Upright members at the front of a robot's tower each join a side plate to a linear rail, on which a door of about 2 kg slides. One design must serve left and right, 6,000 a year in all. The post stands between two decks 687 mm apart; heights below are from its foot. The plate lies against one face, with M5 clearance holes at 21, 223, 433 and 656 mm. The rail, 15 mm wide, lies on the opposite face, 20 mm from the plate, with nine M3 screws at 40 mm pitch from 83 to 403 mm. The upper deck is held by an M8 screw on the post's axis. A 100 N push at the robot's top is shared by four such posts, so each may see 25 N across its upper end.

Plate and rail fix one width at 20 mm; I make the other the same, so that a 20 × 20 mm profile in 6063-T6 does the job. It is sawn to 687 mm, drilled, tapped and anodised black.

The extruded section has a 6.8 mm bore on its axis. That is the core size for M8, so the top thread needs only a tap. Four 4 mm voids in the corners save weight without touching any screw's path.

Side holes run from each face into the bore. That leaves 6.6 mm of thread, more than one diameter for the plate's M5 and two for the rail's M3.

Taken as a free cantilever, 25 N at the top gives 25 × 666 = 16,700 N mm at the lowest side hole, or about 19 MPa. The side plate stiffens it further.

All holes lie on the middle of their faces, so turning the post half round makes it fit the other side.

The model, in CadQuery:

```python
"""Front post."""

import cadquery as cq

SHEET = 2
LOWER_DECK_Z = 227
HEAD_DECK_Z = 916
TOWER_Z = LOWER_DECK_Z + SHEET
POST = 20
PORT = 6.8
POST_SCREW_Z = (250, 452, 662, 885)
STROKE = 280
YOKE_Z = 612
RAIL_PITCH = 40
RAIL_Z = YOKE_Z - STROKE / 2

POST_L, PORT_THREAD, POST_VOID = HEAD_DECK_Z - TOWER_Z, 18, (6, 4)
RAIL_SCREW_Z = [RAIL_Z + k * RAIL_PITCH for k in range(-4, 5)]


def post():
    """A post stands on z = 0 with the side plate's threads toward -x."""
    bar = (
        cq.Workplane("XY")
        .rect(POST, POST)
        .extrude(POST_L)
        .edges("|Z")
        .fillet(1)
        .faces(">Z")
        .workplane(origin=(0, 0, 0))
        .tag("top")
        .hole(PORT)
        .workplaneFromTagged("top")
        .rarray(2 * POST_VOID[0], 2 * POST_VOID[0], 2, 2)
        .hole(POST_VOID[1])
        .workplaneFromTagged("top")
        .hole(8, PORT_THREAD)  # M8
    )
    screws = (
        cq.Workplane("YZ", origin=(-POST / 2, 0, 0))
        .pushPoints([(0, z - TOWER_Z) for z in POST_SCREW_Z])
        .circle(5 / 2)  # M5
        .extrude(POST / 2)
    )
    return bar.cut(screws)


rail_screws = (
    cq.Workplane("YZ")
    .pushPoints([(0, z - TOWER_Z) for z in RAIL_SCREW_Z])
    .circle(3 / 2)  # M3
    .extrude(POST / 2)
)

result = post().cut(rail_screws)
```
